Two 18 kg starter batteries live in a side compartment of a tracked vehicle, behind a door. They need a raised base.

Datum: the compartment floor, midway between the batteries.
- Each battery is 242 mm long and 175 mm wide. They stand end to end, 250 mm between centres.
- The door's sill is 79 mm above the floor. A mechanic must be able to slide the batteries out over it.
- The door is hinged along the sill, outside the wall, and folds down until it is level. Its inside then lies 97 mm above the floor, and the batteries must pass over that too.
- The hold-down frame is fixed by two M8 bolts, 275 mm each side of the datum. They reach 8 mm below its underside.
- The compartment is 277 mm deep. Along the vehicle it runs from 331 mm behind the datum to 391 mm ahead.
- Shocks of 5 g, damp, some spilt acid. 40 a year.

A channel turned upside down does the job in one piece. A top 12 mm over the sill would be 6 mm below the inside of the open door, and a battery would run against the door's edge. So its top is 100 mm above the floor, 21 mm over the sill and 3 mm above the door. Its two legs are welded to the floor.

The top is 614 mm long and 200 mm wide. That carries both batteries and leaves room at each end for the hold-down bolts, 550 mm apart, in threads tapped in the plate.

At 5 g the batteries weigh 1.77 kN. Spread over the 602 mm between the legs, that bends the 6 mm top to about 110 MPa, so mild steel S235 is enough. It also gives each M8 bolt 6 mm of thread for under 1 kN of pull.

The tray is laser-cut, bent twice with 8 mm inside radii, drilled, tapped, and painted after welding.

The model, in CadQuery:

```python
"""Battery tray. X runs forward and Z up; the datum on the compartment floor is at x = -905, y = 0, z = 688."""

import cadquery as cq

SIDES = (-1, 1)
SIDE_Z = (688, 1235)
DOOR_SILL = 767
BATTERY_X = (-1030, -780)
BATTERY_Z = DOOR_SILL + 21  # 3 above the inside of the open door

rear, front = [x + 150 * k for k, x in zip(SIDES, BATTERY_X)]
length, width, height = front - rear + 64, 200, BATTERY_Z - SIDE_Z[0]
t = 6
bend = 14

floor = cq.Workplane("XY", origin=((rear + front) / 2, 0, SIDE_Z[0]))
inside = (
    floor.box(length - 2 * t, width, height - t, centered=(True, True, False))
    .edges("|Y and >Z")
    .fillet(bend - t)
)

result = (
    floor.box(length, width, height, centered=(True, True, False))
    .edges("|Y and >Z")
    .fillet(bend)
    .cut(inside)
    .faces(">Z")
    .workplane(origin=(0, 0, BATTERY_Z))
    .pushPoints([(rear, 0), (front, 0)])
    .hole(8)
)
```
